- A hydraulic hose crosses from the outer arm of a scissor lift to the space between the inner arms. This part carries it there.
- Datum: two M5 studs under the outer arm, 20 mm apart along it, with 13 mm flanges 1 mm thick. The arm's underside is flat for 15 mm to each side of the studs.
- Hose: 13 mm, parallel to the arm, its centre 100 mm inboard of the studs and below the part. It sits in a 15 mm wide P-clip whose own stud is 16.5 mm from the hose's centre, on the side away from the outer arm.
- An inner arm passes overhead, 30 to 70 mm inboard, at least 20 mm above the studs' seat.
- The hose may snatch with 100 N as the lift moves.
- One a lift, 100 a year.

Everything lies in one plane under the arms, so a flat plate does it: S235, 4 mm, laser-cut and painted. A fold would stiffen it, but would take height under the inner arm or near the hose.

- It is 143 x 40 mm. One end covers the two studs; the other runs 10.5 mm past the clip's stud, which leaves room for a 13 mm stud flange to be welded on.
- Two 5.5 mm holes, 20 mm apart, stop it turning. Nuts make it removable when the hose is changed.
- The snatch bends it most at those holes: 100 N x 100 mm = 10 N m on (40 - 11) x 4² / 6 = 77 mm³, or 130 MPa against 235.
- Corners have a 5 mm radius, kinder to hose and hands.

CAD program (FreeCAD, mm):

```python
"""Hose arm."""

import FreeCAD as App
import Part
from FreeCAD import Vector

CLEARANCE = {3: 3.4, 4: 4.5, 5: 5.5, 6: 6.6, 8: 9, 10: 11}
ARM_BOX = (40, 80, 3)
ARM_W = ARM_BOX[0]
OUTER_X = 145
HOSE_ARM = (-230, (38, 181))
HOSE_BRACKET = (40, 4)


def both(half):
    return (-half, half)


HOSE_ARM_STUDS = [(OUTER_X + ARM_W / 2, y) for y in both(HOSE_BRACKET[0] / 4)]


def make_hose_arm():
    """Carries the hose under the inner arm, far from where the arms cross. x counts from the middle of the lift, with the studs at x = 165; the top face, z = 0, lies on their flanges."""
    x0, x1 = HOSE_ARM[1]
    width, thickness = HOSE_BRACKET
    arm = Part.makeBox(x1 - x0, width, thickness, Vector(x0, -width / 2, -thickness))
    corners = [e for e in arm.Edges if abs(e.CenterOfMass.z + thickness / 2) < 1e-6]
    arm = arm.makeFillet(5, corners)
    holes = [
        Part.makeCylinder(CLEARANCE[5] / 2, thickness + 2, Vector(x, y, -thickness - 1))
        for x, y in HOSE_ARM_STUDS
    ]
    return arm.cut(holes)


result = make_hose_arm()
Part.show(result)
```
